A robot backs up to a wall dock, and a sprung pin 6 mm across has to meet this contact and pass 6 A at 29 V. The robot may arrive up to 25 mm off to either side. The contact lies flat on an insulating block, where two holes for countersunk M3 screws sit 70 mm apart, level, with the pin's ideal landing point midway between them. A second contact of the other pole runs parallel, 14 mm away from middle to middle. Floors are mopped nearby; 3,000 are needed a year.

Sideways error sets the length and the screws' height sets the thickness. Between the two screw heads there are 70 - 6.8 = 63 mm of plain face, so a 6 mm pin can land 28 mm off centre without touching a screw. The strip runs on to 100 mm.

It is 10 mm wide, which leaves a 4 mm gap to the other pole and 1.6 mm of metal beside each countersink. At 3 mm thick, the 1.7 mm countersink still has 1.3 mm under it, and the heads lie flush. Current doesn't matter here: 6 A over 30 mm² is 0.2 A/mm².

I laser-cut it from brass, drill and countersink it, tumble off the burrs and plate it with 8 µm of nickel against tarnish.

CAD program (build123d, mm):

```python
"""Charge strip."""

from build123d import *

CONTACT_L = 100
CONTACT_W = 10
CONTACT_T = 3
CONTACT_PITCH = 70
CLEAR = {3: 3.4, 4: 4.5, 5: 5.5, 6: 6.6, 8: 9}
DOWN = (Align.CENTER, Align.CENTER, Align.MAX)
SINK_D = 6.8

with BuildPart() as strip:
    Box(CONTACT_L, CONTACT_W, CONTACT_T, align=DOWN)
    with GridLocations(CONTACT_PITCH, 0, 2, 1):
        CounterSinkHole(CLEAR[3] / 2, SINK_D / 2, counter_sink_angle=90)

result = strip.part
```
